A servomotor drives a gear unit through this pinion, 2,000 of them a year. The mating wheel asks for 21 teeth, normal module 1.25, 20 degrees pressure angle, 25 degrees right-hand helix and a 20 mm face. Measured from the front of the teeth, the motor shaft's nose face stands at 20 mm. The nose is 30 mm across and has a bore, chamfered by 1 mm at its mouth, of 18 H6 to 48.5 mm, then 16 H8 to 58.5 mm; a ball bearing sits on the shaft from 58.5 mm on, and its seat must not swell. The pinion must pass 64 N m at peak in both directions at up to 3,000 rpm, run in gear oil at up to 90 °C, and go in at any angle.

With a root of only 25.8 mm there is little room for a bore and key, so teeth and shank are one piece and the shank is pressed into the nose. The 18 mm seat, s6, centres the teeth. At its loosest it still grips with about 96 N m (62 MPa over 1,440 mm² at 9 mm radius, friction 0.12). Behind it a straight 16 mm knurl cuts its own grooves, so no angle has to be found. Both end ahead of the bearing.

At peak the teeth take 4.42 kN sideways, 1.77 kN inward and 2.06 kN along the axis. With a lever of 10 mm for the first two and 14.5 mm for the third, the shank's root sees √(44² + (18 + 30)²), about 65 N m of bending, 113 MPa.

I take 16MnCr5, turned, hobbed and case-hardened so that the teeth resist wear and the knurl can cut, with the shank ground. A centre in each end lets teeth and shank be cut on the same axis. The tooth ends are chamfered by 1.5 mm. The flanks stay as hobbed and hardened, which costs some quietness.

The model, in CadQuery:

```python
"""Pinion. Teeth and shank are cut and ground between the same two centres."""

import math
import cadquery as cq

EDGE = 0.5
LEAD_IN = 1
TEETH, MODULE, HELIX, PRESSURE_ANGLE, BACKLASH = 21, 1.25, 25, 20, 0.08  # flanks are not ground after hardening
PINION_TIP, PINION_W, PINION_FACE_D, TOOTH_CHAMFER = -37.5, 20, 24.5, 1.5
CENTRE_D, CENTRE_MOUTH, CENTRE_DEPTH = 3.2, 5, 6
SHANK_D, SHANK_FIT, SHANK_SEAT_END, SHANK_R = 18, 0.03, 10, 0.8  # s6 in H6; it ends ahead of the front bearing
KNURL_D, KNURL_FIT, SHANK_END = 16, 0.08, 20  # straight knurl DIN 82 RAA 0.8, drawn plain: it cuts its own grooves at any angle
PITCH_D = TEETH * MODULE / math.cos(math.radians(HELIX))
TIP_D, ROOT_D = PITCH_D + 2 * MODULE, PITCH_D - 2.5 * MODULE


def slope(degrees):
    return math.tan(math.radians(degrees))


def polar(r, degrees):
    return r * math.cos(math.radians(degrees)), r * math.sin(math.radians(degrees))


def gear_outline():
    """Transverse section of the involute teeth, one tooth on +x."""
    alpha = math.atan(slope(PRESSURE_ANGLE) / math.cos(math.radians(HELIX)))
    base = PITCH_D / 2 * math.cos(alpha)
    involute = lambda a: math.tan(a) - a
    half = lambda r: math.degrees(math.pi / 2 / TEETH - BACKLASH / PITCH_D + involute(alpha) - involute(math.acos(min(base / r, 1))))
    radii = [base + (TIP_D / 2 + 0.2 - base) * (k / 4) ** 1.5 for k in range(5)]
    pitch, root = 360 / TEETH, ROOT_D / 2
    teeth = cq.Workplane("XY").moveTo(*polar(base, -half(base)))
    for k in range(TEETH):
        rise = [polar(r, k * pitch - half(r)) for r in radii]
        fall = [polar(r, k * pitch + half(r)) for r in reversed(radii)]
        teeth = (
            teeth.spline(rise[1:], includeCurrent=True)
            .lineTo(*fall[0])
            .spline(fall[1:], includeCurrent=True)
            .threePointArc(polar(root, (k + 0.5) * pitch), polar(base, (k + 1) * pitch - half(base)))
        )
    return teeth.close()


def pinion_blank():
    """The turned blank from its front face to the shank's end, with a centre hole in each end."""
    tip, face, shank = TIP_D / 2, PINION_FACE_D / 2, (SHANK_D + SHANK_FIT) / 2
    knurl, step = (KNURL_D + KNURL_FIT) / 2, SHANK_SEAT_END - PINION_TIP
    centre, sink = CENTRE_D / 2, (CENTRE_MOUTH - CENTRE_D) / 2 / slope(30)
    point = CENTRE_DEPTH + centre * slope(31)
    return (
        cq.Workplane("XZ")
        .moveTo(0, point)
        .lineTo(centre, CENTRE_DEPTH)
        .lineTo(centre, sink)
        .lineTo(CENTRE_MOUTH / 2, 0)
        .lineTo(face, 0)
        .lineTo(tip, TOOTH_CHAMFER)
        .lineTo(tip, PINION_W - TOOTH_CHAMFER)
        .lineTo(face, PINION_W)
        .lineTo(shank + SHANK_R, PINION_W)
        .tangentArcPoint((shank, PINION_W + SHANK_R), relative=False)
        .lineTo(shank, step - LEAD_IN)
        .lineTo(shank - EDGE, step)
        .lineTo(knurl, step)
        .lineTo(knurl, end - LEAD_IN)
        .lineTo(knurl - EDGE, end)
        .lineTo(CENTRE_MOUTH / 2, end)
        .lineTo(centre, end - sink)
        .lineTo(centre, end - CENTRE_DEPTH)
        .lineTo(0, end - point)
        .close()
        .revolve(360, (0, 0, 0), (0, 1, 0))
    )


twist, end = math.degrees(PINION_W * slope(HELIX) / (PITCH_D / 2)), SHANK_END - PINION_TIP
core = cq.Workplane("XY").circle(PINION_FACE_D / 2 - 1).extrude(end)
pinion = gear_outline().twistExtrude(PINION_W, twist).union(core).intersect(pinion_blank())

result = pinion
```
